Two of these plates form the elbow of a demolition robot's outer arm. They carry the elbow pin and the ends of two hydraulic cylinders.

Datum: the elbow pin's centre, x along the outer arm, y up.
- Pins, all 35 mm: elbow (0, 0); lower cylinder (116, −133); upper cylinder (−9, 119).
- Each cylinder loads each plate with up to 28 kN, pushing or pulling.
- The inner faces of the pair stand 110 mm apart; the previous arm's 109 mm boss turns between them.
- A 15 mm gusset from the arm's tube lies flat against each inner face. It ends at x = 282 and also surrounds the upper pin.
- The outer face supports a 76 mm round hub on the elbow pin and a hose bracket with a 48 × 15 mm foot at (205, 2).
- Shock from a breaker; dust and spray.
- Needed: 120 a year.

Three pins and a long joint to the gusset all lie in one plane, so a flat plate does the work. I use 15 mm S355, laser-cut. The three 35 mm holes are reamed in line after welding, because the heat would pull finished holes out of line.

A cylinder's 28 kN on 35 × 15 mm is 53 MPa of bearing pressure. The outline runs as a belt round the pins, with rounded corners and no notch for a crack to start from. At the lower pin at least 24 mm of steel remains. At the upper pin the least is about 16 mm, on the side facing up and forward; the gusset backs that hole as well.

Forward, the plate tapers to a nose that ends at x = 270, 12 mm short of the gusset's end, which leaves a ledge for the weld. The same taper still leaves steel under the hose bracket's whole foot.

The part in build123d (millimetres):

```python
"""Third cheek."""

import math
from build123d import *

def sin(angle):
    return math.sin(math.radians(angle))


def cos(angle):
    return math.cos(math.radians(angle))


def polar(start, length, angle):
    return start[0] + length * cos(angle), start[1] + length * sin(angle)


def heading(a, b):
    return math.degrees(math.atan2(b[1] - a[1], b[0] - a[0]))


PIN_D = 35
PLATE_T = 15
ELBOW_PIN, TILT_ANCHOR = (116, -133), (-9, 119)
CHEEK = [(-62, -42, 30), (52, -145, 25), (135, -165, 12), (262, 2, 8), (-28, 138, 26), (-62, 105, 25), (-80, 18, 32)]


def outline(circles):
    """The face that a belt round the circles encloses."""
    circles = [(*c, 0)[:3] for c in circles]
    runs = []
    for a, b in zip(circles, circles[1:] + circles[:1]):
        side = heading(a, b) - math.degrees(math.acos((a[2] - b[2]) / math.dist(a[:2], b[:2])))
        runs.append((polar(a, a[2], side), polar(b, b[2], side)))
    with BuildSketch() as sketch:
        with BuildLine():
            for k, (start, end) in enumerate(runs):
                Line(start, end)
                following = runs[(k + 1) % len(runs)][0]
                if math.dist(end, following) > 1e-6:
                    TangentArc(end, following, tangent=Vector(end) - Vector(start))
        make_face()
    return sketch.sketch


def plate(circles, thickness, *holes):
    """A flat plate about z = 0; each further argument is (diameter, places)."""
    with BuildPart() as flat:
        extrude(outline(circles), thickness / 2, both=True)
        for diameter, places in holes:
            with Locations(*places):
                Hole(diameter / 2)
    return flat.part


result = plate(CHEEK, PLATE_T, (PIN_D, [(0, 0), ELBOW_PIN, TILT_ANCHOR]))
```
